This link joins the shoulder and elbow of a 10 kg welding robot.

Level 0 is the plane of both reducers' output faces; the link lies on its free side. The axes are 790 mm apart. Angles at each axis start from the direction of the other.
- Shoulder reducer: 129.94 mm output, 7 mm proud of the case, nine M12 threads on a 92 circle, in threes centred at 60°, 180° and 300°, 28° apart. A hole at 0°, radius 46, takes an 8 mm pin that is pressed into the link.
- Elbow reducer: 93.94 mm, also 7 mm proud, nine M10 on 72, same angles; pin hole at radius 36.
- A 12 mm harness enters on one axis from the free side, runs inside, and leaves on the other. Its earth wire is screwed to the link with an M4.
- Caps close both hubs on the free side: spigots of 115.8 mm (shoulder) and 91.8 mm (elbow), four M4 screws each, on 133 and 105 circles from 45°.
- Buffered stops, centred at 180° at mid-travel: 42° wide at radius 108 (shoulder), 54° at 88 (elbow), 11 mm to the reducers' side. Travel: 260° and 255°.
- Peak torque 2,000 and 1,000 N m.
- Low weight. 150 a year.

A closed box is light and stiff and hides the harness, so I cast it in A356 round one sand core. Patterns are affordable at 150 a year. Walls are 8 mm. The section is 82 mm deep and narrows from 106 to 92 mm. Even if the full 2,000 N m reached the narrowest place, 2,000 N m / 58 cm³ gives about 35 MPa.

Both hubs are milled from each side. A 6 mm deep recess centres each reducer's output, and the screws pass floors of 18 and 15 mm. Each floor has a recess for a 5 mm steel ring, so screw heads don't sink into the aluminium. Mouths of 116 and 92 mm let in rings, screws and harness.

Two 50 mm holes in the back support the core and later give access to the harness clamps. Lugs 52° and 44° wide meet the stops: 360 - 42 - 52 leaves 266° for 260° of travel and the buffers.

The part in build123d (millimetres):

```python
"""Upper arm.

x runs from the shoulder axis (J2) to the elbow axis (J3). The reducers' output faces, the brief's level 0, lie at y = -74;
the link's free side looks toward -y.
"""

import math
from collections import defaultdict
from dataclasses import dataclass, replace
from types import SimpleNamespace as Size
from build123d import *

J2_AT = (150, 450)  # the shoulder axis in the robot: forward of its upright turning axis, above its base's underside
UPPER_ARM = 790
ELBOW_OFFSET = 200
FOREARM = 1070
DRAFT = 1.5
LEAD_IN = 0.5
PILOT_PLAY = 0.06
RIM_BREAK = 0.8
ZERO_MARK = Size(d=3, depth=1.5)  # a pair of drilled dots, one on each link, is in line at an axis's zero
PITCH = {3: 0.5, 4: 0.7, 5: 0.8, 6: 1, 8: 1.25, 10: 1.5, 12: 1.75, 16: 2}
CLEARANCE = {3: 3.4, 4: 4.5, 5: 5.5, 6: 6.6, 8: 9, 10: 11, 12: 13.5, 16: 17.5}
COUNTERBORE = {3: 6.2, 4: 7.8, 5: 9.5, 6: 11, 8: 14.5, 10: 18, 12: 20, 16: 26}
EARTH_WASHER = {4: (9, 1), 6: (14, 1.5)}  # DIN 6796, pressed flat: outside, thickness
SHOULDER_MOTOR = Size(side=100, length=148, pilot=95, circle=115, screw=8, flange=12, bolt=25, shaft=16, reach=26, tap=5, rotor=56, kg=6.2)
ELBOW_MOTOR = Size(side=80, length=128, pilot=70, circle=90, screw=6, flange=9, bolt=20, shaft=12, reach=22, tap=4, rotor=44, kg=3.4)
SWAP_MOTOR = Size(side=176, length=225, pilot=114.3, circle=200, screw=12, flange=18, bolt=35, shaft=35, reach=35, tap=6, rotor=90, kg=22)
J2_GEAR = Size(od=187, body=158, length=74, flange=(30, 52), case=(12, 173, 8, 35), carrier=130, out=(9, 92, 12, 35), bore=30, sun=24,
               motor=SHOULDER_MOTOR, face=103, offset=0, hub=30, draw=25, face_ring=50, ratio=153, kg=9.5)
J3_GEAR = Size(od=145, body=120, length=60, flange=(24, 42), case=(12, 132, 6, 30), carrier=94, out=(9, 72, 10, 30), bore=24, sun=20,
               motor=ELBOW_MOTOR, face=85, offset=0, hub=24, draw=20, face_ring=50, ratio=153, kg=5.2)
SWAP_GEAR = Size(od=440, body=380, length=120, flange=(25, 85), case=(16, 410, 12, 140), carrier=320, out=(12, 200, 16, 160), bore=110, sun=100,
                 motor=SWAP_MOTOR, face=165, offset=140, pinion=56, draw=16, wheel_width=20, tube=70, bearing=(80, 100, 10), face_ring=130,
                 ratio=230, kg=80)
GROUP_PITCH = 28  # the J2 and J3 carriers' screws stand in threes over the posts, this many degrees apart
CARRIER_PIN = Size(d=8, sunk=10, proud=10, head=7.92, relieved=6.6, land=1.8)
J4_SEAL = (105, 122, 8)
TURRET = Size(d=240, deck=30, motor_seat=(51, 24), tooling=[(56, -94), (56, 94)], lobe=(56, 136), hub=196, neck=[(52, 290, 14), (104, 272, 14)],
              side=16, motor_boss=108, chamber=140, roof=290, pinion_d=35, lug=(-146, -100, 272, 298), lug_y=(-85, 30), clip_at=(-28, -84),
              pointer=(40, 12, -54))  # over the J2 reducer: width, height, end
ARM = Size(face=-72, pad=-68, output=-74, back=-154, hub_back=-122, wall=8, edge=10, floors=(-92, -89), mouths=(116, 92), pads=(150, 110),
           hubs=(86, 68), flank=[(245, 53, 300), (610, 46, 300)], slope=(76, 190, 600, 728), core_holes=(280, 520), core_hole=50,
           lugs=[(100, 116, 26, 0), (80, 96, 22, 180)], lug_top=-58)
WASHER_RING = 5  # steel, let into each hub's floor under the heads of the reducer's screws
ELBOW = Size(hub=146, side=54, pocket=110, pad=(-36, 62), pad_holes=[(x, y) for x in (-20, 30) for y in (-5, 42)], pad_top=74,
             gearbox=(60, 196, 50, 88), gearbox_back=-46, neck=(104, 182), rear=101, front=203, barrel=156, nose=136, taper=172,
             chamber=116, shoulder=(156, 170), throat=94, boss=(130, 54, 285), pinion_at=(136, 22), motor_at=(160, 4), gear_roof=83,
             cable_at=(86, 26), cable_d=22, web=[(20, -40, 20), (84, 10, 10), (84, 70, 10), (20, 50, 10)], web_y=(-28, 4),
             hollow=(116, 170, 68, 118), hollow_floor=-16, pointer=(130, 81, -55))  # pointer over the J3 reducer: direction, radius, end
TUBE = Size(d=108, wall=6, seams=(-658, -436), root_bore=52, bore=66, pilot=92, pilot_length=3, flange=12, end=20, mouth=72, circles=(65, 78, 82),
            land=98, seam_screws=(26, 76, 120, 160), case_screws=(0, 52, 100, 180, -100, -52), dowels=[(39, 0), (-33, 27.5)], dowel_depth=10,
            spot_face=16, scallop=17, scallops=74)
FRONT_CASE = Size(flange=10, inner=-53, outer=-102, parting=-89, nose=102, chamber=86, bearing=-59, gear_floor=-102, cover_circle=94, clamp_circle=78,
                  pad=(-112, -76, -12, 20), pad_top=-47)
WRIST = Size(disc=86, face=-25, floor=-28.5, back=-44, chamber=61, circle=73, barrel=92, rear=14, room=(71, 22), front=68, tube=46, nose_circle=82,
             pilot=87, pilot_length=3)
FLANGE = Size(bore=48, throat=40, circle=57, pin=4, pin_depth=7)
TORCH = Size(adapter=30, pilot=3, mount=75, mount_d=74, circle=62, nut=(125, 155), neck=290, neck_d=18, bend=20, nozzle=78, tip=95)
SHOULDER_CAP = [(146, 0), (146, 4), (120, 4), (70, 14), (25, 14), (25, 10), (66, 10), (110, 1), (110, -3), (115.8, -3), (115.8, 0)]
ELBOW_CAP = [(116, 0), (116, 4), (94, 4), (64, 14), (25, 14), (25, 10), (60, 10), (86, 1), (86, -3), (91.8, -3), (91.8, 0)]
CAP_CIRCLES = (133, 105)
TORCH_ADAPTER = [(82, -3), (82, TORCH.adapter), (FLANGE.throat, TORCH.adapter), (FLANGE.throat, 0), (66 + PILOT_PLAY, 0), (66 + PILOT_PLAY, -3)]
REDUCER_PLATE = Size(d=610, t=30, circle=560)
TURNTABLE = [(110 - PILOT_PLAY, -6), (110 - PILOT_PLAY, 0), (290, 0), (290, 100), (130 - PILOT_PLAY, 100), (130 - PILOT_PLAY, 108), (62, 108),
             (62, 34), (70, 34), (70, -6)]
FACEPLATE = Size(y=690, t=20, head=(205, 125), tail=(345, 160), corner=36, tail_circle=214, slot=(90, 18, 46), bore=60,
                 tooling=[(-110, -112), (110, -112)])
TAIL_HOUSING = [(292, -20), (292, 0), (230 - 2 * PILOT_PLAY, 0), (230 - 2 * PILOT_PLAY, 30), (110, 30), (110, 24), (133, 24), (133, -18), (244, -18),
                (244, -34), (252, -34), (252, -20)]
FLAG = Size(d=12, length=60, gap=2, level=10)
ADD, CUT, KEEP = Mode.ADD, Mode.SUBTRACT, Mode.INTERSECT
CENTRE = [(0, 0)]


def point(axis, level, spot=(0, 0)):
    """The point at that level along an axis; spot gives the other two coordinates, in the order x, y, z."""
    coordinates = list(spot)
    coordinates.insert("XYZ".index(axis[-1]), level)
    return Vector(*coordinates)


def on(way, level, spot=(0, 0), turn=0):
    """A place whose z points that way ("+X" to "-Z"), turned about it."""
    across = (0, 1, 0) if way[-1] == "X" else (1, 0, 0)
    return Plane(point(way, level, spot), across, point(way, -1 if way[0] == "-" else 1)).location * Rot(0, 0, turn)


def polar(radius, angle, about=(0, 0)):
    return about[0] + radius * math.cos(math.radians(angle)), about[1] + radius * math.sin(math.radians(angle))


def circle_of(count, d, start=0.0, about=(0, 0)):
    return [polar(d / 2, start + 360 * k / count, about) for k in range(count)]


def facing(axis, level, spot, angle):
    """A place whose z lies square to an axis, at that angle round it."""
    return Plane(point(axis, level, spot), point(axis, 1), point(axis, 0, polar(1, angle))).location


def rounded(corners):
    """The outline of an anticlockwise polygon (u, v, corner radius). Hollow corners get a negative radius."""
    circles = []
    for k, (u, v, r) in enumerate(corners):
        here = Vector(u, v)
        back, ahead = ((Vector(*corners[i % len(corners)][:2]) - here).normalized() for i in (k - 1, k + 1))
        centre = here + (back + ahead).normalized() * (r / math.sin(math.acos(back.dot(ahead)) / 2))
        circles.append((centre.X, centre.Y, math.copysign(r, ahead.cross(back).Z)))
    return circles


def sketch(axis, level, outline, inset=0.0):
    """The face inside an outline, square to an axis."""
    circles = [(u, v, r - inset) for u, v, r in outline]
    if len(circles) == 1:
        return Face(Wire.make_circle(circles[0][2], Plane(on(axis, level, circles[0][:2], 45))))
    pairs = list(zip(circles, circles[1:] + circles[:1]))
    normals = [math.degrees(math.atan2(b[1] - a[1], b[0] - a[0]) - math.acos((a[2] - b[2]) / math.dist(a[:2], b[:2]))) for a, b in pairs]
    rim = lambda c, angle: point(axis, level, polar(c[2], angle, c[:2]))
    edges = []
    for k, (a, b) in enumerate(pairs):
        sweep_angle = (normals[k] - normals[k - 1]) % 360 - 360 * (a[2] < 0)
        if abs(a[2]) > 1e-6:
            edges.append(Edge.make_three_point_arc(*(rim(a, normals[k - 1] + sweep_angle * f) for f in (0, 0.5, 1))))
        edges.append(Edge.make_line(rim(a, normals[k]), rim(b, normals[k])))
    return Face(Wire(edges))


def rod(axis, d, start, end, spots=CENTRE, mode=ADD):
    with Locations(*[on(axis, (start + end) / 2, spot, 30) for spot in spots]):
        Cylinder(d / 2, abs(end - start), mode=mode)


def bore(axis, d, start, end, spots=CENTRE):
    rod(axis, d, start, end, spots, CUT)


def seat(axis, d, mouth, floor, spot=(0, 0)):
    """A bore with a lead-in at its mouth."""
    bore(axis, d, mouth, floor, [spot])
    with Locations(on(("+" if floor > mouth else "-") + axis, mouth, spot, 30)):
        Cone(d / 2 + LEAD_IN, d / 2, LEAD_IN, align=(Align.CENTER, Align.CENTER, Align.MIN), mode=CUT)


def break_rim(way, level, rim):
    """Chamfers the round rim of a casting's milled face, which looks that way."""
    *spot, r = rim[0]
    vee = [(2 * (r + out * RIM_BREAK), up * RIM_BREAK) for out, up in ((-1.5, 0.5), (0.5, -1.5), (2.5, 0.5))]
    turned(vee, 0, on(way, level, spot, 10), CUT)


def drafted_rim(d, rise, spot=(0, 0)):
    """The outline of a round boss, that far from the parting."""
    return [(*spot, d / 2 - abs(rise) * math.tan(math.radians(DRAFT)))]


def drafted(axis, outline, parting, *ends, edge=0, draft=DRAFT, mode=ADD):
    """A cast body that narrows from the parting to each end, where its edge is rounded."""
    levels = sorted({parting, *ends})
    solid = Solid.make_loft([sketch(axis, h, outline, abs(h - parting) * math.tan(math.radians(draft))).outer_wire() for h in levels], ruled=True)
    if edge:
        along = point(axis, 1)
        solid = solid.fillet(edge, [e for e in solid.edges() if any(abs(e.center().dot(along) - h) < 1e-4 for h in ends)])
    add(solid, mode=mode)


def blend(casting, radius, where=lambda middle: True):
    """Rounds a casting's inside corners; "where" picks them by their middles."""
    normals = defaultdict(list)
    for face in casting.faces():
        for edge in face.edges().filter_by(lambda e: e.length > 0.001 and where(e @ 0.5)):
            normals[edge].append(face.normal_at(edge @ 0.5))
    sharp = {edge: (pair[0] - pair[-1]).normalized() * 0.2 for edge, pair in normals.items() if pair[0].dot(pair[-1]) < 0.95}
    metal = casting.solid()
    fillet([edge for edge, step in sharp.items() if metal.is_inside(edge @ 0.5 + step) and metal.is_inside(edge @ 0.5 - step)], radius)


def broken(profile, edge=LEAD_IN):
    """A turned section with its square outside corners chamfered."""
    points, result = [Vector(d / 2, z) for d, z in profile], []
    sense = sum(a.cross(b).Z for a, b in zip(points, points[1:] + points[:1]))
    for k, here in enumerate(points):
        back, ahead = points[k - 1] - here, points[(k + 1) % len(points)] - here
        outside = abs(back.dot(ahead)) < 1e-6 and ahead.cross(back).Z * sense > 0
        square = edge and outside and here.X > 0 and min(back.length, ahead.length) > 2.2 * edge
        result += [here + back.normalized() * edge, here + ahead.normalized() * edge] if square else [here]
    return [(2 * p.X, p.Y) for p in result]


def turned(profile, edge=LEAD_IN, place=Location(), mode=ADD):
    """Revolves a section, given as (diameter, z), about the z of a place."""
    plane = Plane(place)
    section_face = Face(Wire.make_polygon([plane.from_local_coords((d / 2, 0, z)) for d, z in broken(profile, edge)]))
    revolve(section_face, Axis(plane.origin, plane.z_dir), mode=mode)


@dataclass(frozen=True)
class Screws:
    """The screws of one joint. Each place lies where the thread begins, with z toward the head."""
    places: list
    d: int
    grip: float
    length: int
    head: str = "Cap"
    locked: bool = False

    def moved(self, place):
        return replace(self, places=[place * p for p in self.places])

    def seen_from(self, place):
        return self.moved(place.inverse())

    @property
    def depth(self):
        return math.ceil(self.length - self.grip + 1.5 * PITCH[self.d])

    @property
    def threads(self):
        return [{"male": False, "d": self.d, "pitch": PITCH[self.d], "from": list(p.position), "to": list((p * Pos(0, 0, -self.depth)).position)}
                for p in self.places]


def screws(way, level, spots, d, grip, length, head="Cap"):
    return Screws([on(way, level, spot) for spot in spots], d, grip, length, head)


def holes_at(joint, d, start, end):
    with Locations(*[p * Pos(0, 0, (start + end) / 2) for p in joint.places]):
        Cylinder(d / 2, end - start, mode=CUT)


def clearance_holes(joint, sink=0):
    holes_at(joint, CLEARANCE[joint.d], 0, joint.grip)
    if sink:
        holes_at(joint, COUNTERBORE[joint.d], joint.grip, joint.grip + sink)


def tapped_holes(joint, through=0):
    """Blind holes are drilled two and a half pitches past the thread."""
    holes_at(joint, joint.d, -(through or joint.depth), 0)
    if not through:
        holes_at(joint, round(joint.d - PITCH[joint.d], 1), -joint.depth - 2.5 * PITCH[joint.d], 0)


def drilled(place, d, depth):
    turned([(0, 1), (d, 1), (d, -depth), (0, -depth - 0.3 * d)], 0, place, CUT)


def zero_mark(name):
    for place in ZERO_MARKS[name]:
        drilled(place, ZERO_MARK.d, ZERO_MARK.depth)


def output_screws(gear, grip):
    count, circle, d, length = gear.out
    grouped = [spot for k in (-1, 0, 1) for spot in circle_of(3, circle, 60 + k * GROUP_PITCH)]
    return screws("-Z", 0, grouped if gear in (J2_GEAR, J3_GEAR) else circle_of(count, circle, 180 / count), d, grip, length)


def carrier_pin(gear, about=(0, 0), angle=0):
    return polar(gear.out[1] / 2, angle, about)


LUG = 0.8  # an earth wire's ring
TIE_SCREW = screws("+Z", 0, CENTRE, 4, 3, 10, "Button")
HUBS = [(0, 0), (UPPER_ARM, 0)]
J2_OUTPUT, J3_OUTPUT = (output_screws(gear, ARM.output - floor) for gear, floor in zip((J2_GEAR, J3_GEAR), ARM.floors))
ARM_WAYS = (0, 180)  # from each hub into the arm
ARM_OUTPUTS = [on("+Y", ARM.output, hub, way) for hub, way in zip(HUBS, ARM_WAYS)]
ARM_PINS = [carrier_pin(gear, hub, way) for gear, hub, way in zip((J2_GEAR, J3_GEAR), HUBS, ARM_WAYS)]
CAPS_AT = [on("-Y", ARM.hub_back, hub) for hub in HUBS]
CAP_SCREWS = [screws("+Z", 0, circle_of(4, circle, 45), 4, 4, 10, "Button") for circle in CAP_CIRCLES]
ARM_TIE_LEVEL = ARM.face - 2 * ARM.wall
ARM_TIES = [on("-Y", ARM_TIE_LEVEL, (x, 0)) for x in ARM.core_holes]
ARM_EARTH = screws("-Y", ARM_TIE_LEVEL, [(ARM.core_holes[0], 14.5)], 4, LUG + EARTH_WASHER[4][1], 10, "Earth")
TURNTABLE_RADIUS = TURNTABLE[2][0] / 2
ZERO_MARKS = {
    "Turret": [on("+Z", J2_AT[1] + TURRET.hub / 2 + TURRET.pointer[1] - 1, (J2_AT[0], TURRET.pointer[2] + 6))],
    "Upper arm": [on("+X", ARM.lugs[0][1] + 1, (ARM.lug_top - 6, 0)),
                  facing("Y", ARM.face - 13, polar(ARM.hubs[1], ELBOW.pointer[0] - 90, HUBS[1]), ELBOW.pointer[0] - 90)],
    "Elbow housing": [facing("Y", ELBOW.pointer[2] + 6, polar(ELBOW.pointer[1] + 5, ELBOW.pointer[0]), ELBOW.pointer[0]),
                      on("+X", ELBOW.front, (0, ELBOW_OFFSET + (ELBOW.nose + J4_SEAL[1]) / 4))],
    "Forearm tube": [on("+Y", TUBE.d / 2, (0, ELBOW.front + 6 - FOREARM))],
    "Front case": [on("+X", FRONT_CASE.nose / 2, (FRONT_CASE.inner - 4, 0))],
    "Wrist hub": [on("+X", WRIST.disc / 2, (0, 4))],
    "Wrist nose": [on("+X", WRIST.barrel / 2, (0, 24))],
    "Torch adapter": [on("+X", TORCH_ADAPTER[0][0] / 2, (0, 2))],
    "Reducer plate": [on("+Z", REDUCER_PLATE.t, (-SWAP_GEAR.body / 2 - 5, 0))],
    "Turntable flange": [on("-X", -TURNTABLE_RADIUS, (0, FLAG.level))],
    "Tail housing": [on("-Y", -TAIL_HOUSING[0][0] / 2, (0, -15))],
    "Tail faceplate": [on("+Y", FACEPLATE.tail[1], (0, -5))],
}
ARM_PARTING = ARM.face - 2 * ARM.edge


def upper_arm_shape(inset=0):
    """A waisted box girder between two round hubs; its back slopes down to both."""
    flank = [(x, half + r, -r) for x, half, r in ARM.flank]
    plan = [(0, 0, ARM.hubs[0]), *[(x, -z, r) for x, z, r in flank], (UPPER_ARM, 0, ARM.hubs[1]), *flank[::-1]]
    low = ARM.hub_back + 2
    back = [(-200, low, 20), (ARM.slope[0] + 10, low, 60), (ARM.slope[1], ARM.back, 200), (ARM.slope[2], ARM.back, 200), (ARM.slope[3] - 10, low, 60),
            (1000, low, 20), (1000, 0, 20), (-200, 0, 20)]
    with BuildPart() as shape:
        drafted("Y", [(x, z, r - inset) for x, z, r in plan], ARM_PARTING, ARM.face - inset, ARM.back - 5)
        extrude(sketch("Z", -150, rounded(back), inset), amount=300, dir=(0, 0, 1), mode=KEEP)
        flat = lambda face: abs(face.normal_at().Y) > 0.5
        flanks = [e for f in shape.faces() if not flat(f) for e in f.edges()]
        fillet([e for f in shape.faces() if flat(f) for e in f.edges() if e in flanks], ARM.edge - inset / 2)
    return shape.part


def upper_arm_body(stock=0):
    shape = upper_arm_shape()
    with BuildPart() as body:
        add(shape)
        for hub, pad, cap in zip(HUBS, ARM.pads, (SHOULDER_CAP, ELBOW_CAP)):
            drafted("Y", [(*hub, pad / 2)], ARM_PARTING, ARM.pad + stock)
            drafted("Y", [(*hub, cap[0][0] / 2 + 1)], ARM_PARTING, ARM.hub_back - stock)
        for hub, (inner, outer, angle, way) in zip(HUBS, ARM.lugs):  # these meet the J2 and the J3 stop
            secant = 1 / math.cos(math.radians(angle - 4))
            corners = [(outer, -angle, 5), (outer * secant, 0, inner), (outer, angle, 5), (inner, angle, 5), (inner * secant, 0, 0.85 * inner),
                       (inner, -angle, 5)]
            drafted("Y", rounded([(*polar(radius, way + turn, hub), r) for radius, turn, r in corners]), ARM.face - 4, ARM.lug_top, edge=3)
        blend(body, 3, lambda middle: middle.Y > ARM_PARTING)
    return body.part


def upper_arm_room(stock=0):
    shape, height = upper_arm_shape(ARM.wall), ARM.face - ARM_TIE_LEVEL + stock
    with BuildPart() as room:
        add(shape)
        for hub, floor, radius in zip(HUBS, ARM.floors, ARM.hubs):
            turned([(0, 0), (2 * radius + 40, 0), (2 * radius, ARM.face - floor), (0, ARM.face - floor)], 0, on("-Y", ARM.face, hub, 90), CUT)
        for x in ARM.core_holes:  # bosses for the cable clamps and the earth screw
            turned([(0, 0), (62, 0), (40 - 1.4 * stock, height), (0, height)], 0, on("-Y", ARM.face, (x, 0)), CUT)
    return room.part


def hub_rims(level):
    """The outlines of both hubs' milled faces, toward the reducers or toward the caps."""
    sizes = ARM.pads if level == ARM.pad else [cap[0][0] + 2 for cap in (SHOULDER_CAP, ELBOW_CAP)]
    return [drafted_rim(d, level - ARM_PARTING, hub) for hub, d in zip(HUBS, sizes)]


body, room = upper_arm_body(), upper_arm_room()
with BuildPart() as arm:
    add(body)
    for way, level in (("+Y", ARM.pad), ("-Y", ARM.hub_back)):
        for rim in hub_rims(level):
            break_rim(way, level, rim)
    add(room, mode=CUT)
    for k, (gear, joint) in enumerate(((J2_GEAR, J2_OUTPUT), (J3_GEAR, J3_OUTPUT))):
        seat("Y", gear.carrier, ARM.pad, ARM.output, HUBS[k])
        seat("Y", ARM.mouths[k], ARM.hub_back, ARM.hub_back + 14, HUBS[k])
        bore("Y", ARM.mouths[k], ARM.floors[k], ARM.floors[k] + WASHER_RING, [HUBS[k]])
        bore("Y", CARRIER_PIN.d, ARM.floors[k], ARM.output, [ARM_PINS[k]])
        clearance_holes(joint.moved(ARM_OUTPUTS[k]))
        tapped_holes(CAP_SCREWS[k].moved(CAPS_AT[k]), through=11)
    for x, place in zip(ARM.core_holes, ARM_TIES):  # core holes
        seat("Y", ARM.core_hole, ARM.back, ARM.back + ARM.wall + 1, (x, 0))
        tapped_holes(TIE_SCREW.moved(place))
    tapped_holes(ARM_EARTH)
    zero_mark("Upper arm")

result = arm.part
```
